- Holds the upper end of a gas spring under a hinged cover of 2.5 mm steel sheet.
- The spring pushes with 300 N, away from the cover's hinge, at 11 to 19° to the sheet over the whole swing.
- Spring's pin: a shoulder screw, 8 mm shoulder 12 long, with an M6 thread 11 long. Its axis lies 25.5 below the sheet's underside, across the direction of push.
- Toward the hinge, a stiffening tube under the sheet begins 110 from the pin's axis.
- Indoors, opened by hand for service.
- Two to a cover, two covers a vehicle: 20 a year.

The spring pushes almost along the sheet, but 25.5 below it, so it tries to roll the lug over with 300 N x 25.5 mm, or 7.7 N m. Thin sheet takes that badly. I therefore give the lug a foot, 14 deep, that runs 80 back toward the hinge, on the side where the sheet is pulled. With the 15 ahead of the pin, the foot is 95 long and the couple comes down to about 80 N at its ends. The 30 wide lug alone would make it 250 N. The foot still stops 30 short of the stiffening tube.

It is one flat piece, laser-cut from 12 mm S235 and welded under the cover before painting. Twelve millimetres takes the whole 11 mm thread of the shoulder screw, so the M6 hole is tapped straight through and no nut is needed. The end round the pin is a plain 15 radius.

The model, in build123d:

```python
"""Stay lug."""

from functools import cache
from build123d import *

LID_Z = 483
LID_T = 2.5
STAY_HEAD = (1420, 455)
STAY_LUG = (30, 12)
STAY_RIB = (80, 14)  # spreads the lug's load into the lid


def holes(d, points):
    with Locations(*points):
        Hole(d / 2)


@cache
def make_stay_lug():
    (w, t), top = STAY_LUG, LID_Z - LID_T - STAY_HEAD[1]
    with BuildPart() as lug:
        with BuildSketch():
            Rectangle(w, top, align=(Align.CENTER, Align.MIN))
            Circle(w / 2)
            with Locations((0, top)):
                Rectangle(*STAY_RIB, align=(Align.MAX, Align.MAX))
        extrude(amount=t / 2, both=True)
        holes(6, [(0, 0)])
    return lug.part


result = make_stay_lug()
```
